The body of a patrol vehicle overhangs forward from an upright steel frame, and a pair of these members, 252 mm apart, carries the overhang. Heights are from the ground, distances forward from that frame's face.

The joint to the frame may use heights from 925 to 1,347. A steel deck rests on top; it falls forward at 6.5 degrees, from 1,347 at the frame to 1,265 at its front edge, 721 mm out. Two 40 mm square tubes cross in front and carry the skins. One is centred at 810 forward and 1,097 high and stands square. The other is at 735 and 874, tilted by 46 degrees to follow the chin. The skins lie against the tubes' outer faces. About 60 kg hangs on the pair, at roughly 450 mm, and bumps reach 3 g. Cables run past on both sides; 60 a year.

Three slopes and two tube seats have to agree with each other, which suits one flat plate: a single laser cut sets them all. It is 8 mm S355, welded to the frame along its 422 mm back edge.

Each tube gets a notch 40.4 mm wide, open to the front, so it slides in and is located before welding. The plate's front edge stops about 10 mm behind the tubes' outer faces, and the skin touches the tubes only.

A large window with 40 mm corners takes out weight and lets cables cross. It leaves bars about 65 mm deep above and below. At 3 g one rib carries 60 x 9.81 x 3 / 2 = 880 N. Each bar takes half over the window's 650 mm length and bends by 440 x 325 = 143 N m, or about 25 MPa. Strength is ample.

CAD program (CadQuery, mm):

```python
"""Nose rib, drawn from its side: X runs to the rear, with the frame's face at -524, and Y is the height from the ground."""

import math
import cadquery as cq

POD_TUBE = 40
FORMER_THICK = 8
FORMER_Y = (-520, -40, 540)
WALL = 5
BOND = 0.1  # an elastic polyurethane bead of 3 between a panel and its frame, drawn as a film
DECK_Z, KNEE_Y, RAKE = 1375, -356, 6.5  # the pod's top is level behind the knee and falls toward the nose
LAMP_Y = -1222


def raked(x, y, rise=0.0):
    """The point at x, y that lies `rise` above the raked outer face of the skin, which covers the steel deck."""
    return x, y, DECK_Z + (y - KNEE_Y) * math.tan(math.radians(RAKE)) + rise / math.cos(math.radians(RAKE))


FASCIA = [  # lower flange, lamp pocket, upper flange
    (60, (200, -1368, 992), (200, -1368, 1016), (200, -1359, 1046), (200, -1359, 1148), (200, -1364, 1176), (200, -1364, 1200)),
    (15, (315, -1355, 992), (310, -1356, 1016), (320, -1347, 1046), (370, -1338, 1148), (375, -1346, 1176), (375, -1346, 1200)),
    (15, (405, -1341, 992), (400, -1342, 1018), (420, -1290, 1048), (430, -1290, 1156), (430, -1336, 1180), (440, -1335, 1200)),
    (15, (490, -1320, 992), (480, -1322, 1020), (485, LAMP_Y, 1056), (470, LAMP_Y, 1166), (475, -1326, 1188), (490, -1323, 1208)),
    (20, (688, -1262, 1002), (688, -1262, 1028), (686, LAMP_Y, 1056), (700, LAMP_Y, 1166), (720, -1256, 1186), (724, -1256, 1206)),
    (0, (760, -1204, 1004), (758, -1204, 1030), (746, -1186, 1058), (760, -1172, 1166), (776, -1188, 1190), (776, -1188, 1212))]
WAIST_FRONT = [  # top edge, band, band's foot, knuckle, foot
    (190, (325, -1366, 940), (325, -1343, 922), (325, -1320, 900), (325, -1234, 812), (325, -1170, 772)),
    (0, (706, -1256, 945), (686, -1238, 926), (650, -1224, 900), (488, -1220, 810), (470, -1162, 732))]
X = cq.Vector(1, 0, 0)

UNDER_DECK = -WALL - BOND - 4
CHIN = cq.Vector(*WAIST_FRONT[0][4]) - cq.Vector(*WAIST_FRONT[0][3])
CHIN_BAR = cq.Vector(0, *WAIST_FRONT[0][3][1:]) + CHIN * 0.5 + X.cross(CHIN.normalized()) * (WALL + BOND + POD_TUBE / 2)
FASCIA_BAR = cq.Vector(0, FASCIA[0][3][1] + WALL + BOND + POD_TUBE / 2, 1097)


def tube_seat(u, v, angle):
    """The notch that takes a pod tube, open toward the angle."""
    return (
        cq.Workplane("XY")
        .box(2 * POD_TUBE, POD_TUBE + 0.4, 2 * FORMER_THICK)
        .translate((POD_TUBE / 2, 0, 0))
        .rotate((0, 0, 0), (0, 0, 1), angle)
        .translate((u, v, 0))
    )


back = FORMER_Y[0] - FORMER_THICK / 2
window = (
    cq.Workplane("XY")
    .polyline([(-600, 990), (-600, 1270), (-1250, 1200), (-1250, 990)])
    .close()
    .extrude(FORMER_THICK, both=True)
    .edges("|Z")
    .fillet(40)
)
rib = (
    cq.Workplane("XY")
    .polyline([
        (back, 925),
        raked(0, back, UNDER_DECK)[1:],
        raked(0, -1300, UNDER_DECK)[1:],
        (FASCIA_BAR.y - 10, 1210),
        (FASCIA_BAR.y - 10, 950),
        (-1232, 834),
        (-1100, 925),
    ])
    .close()
    .extrude(FORMER_THICK / 2, both=True)
    .edges("|Z")
    .edges("not >X")
    .fillet(10)
    .cut(tube_seat(FASCIA_BAR.y, FASCIA_BAR.z, 180))
    .cut(tube_seat(CHIN_BAR.y, CHIN_BAR.z, math.degrees(math.atan2(CHIN.z, CHIN.y)) - 90))
    .cut(window)
)

result = rib
```
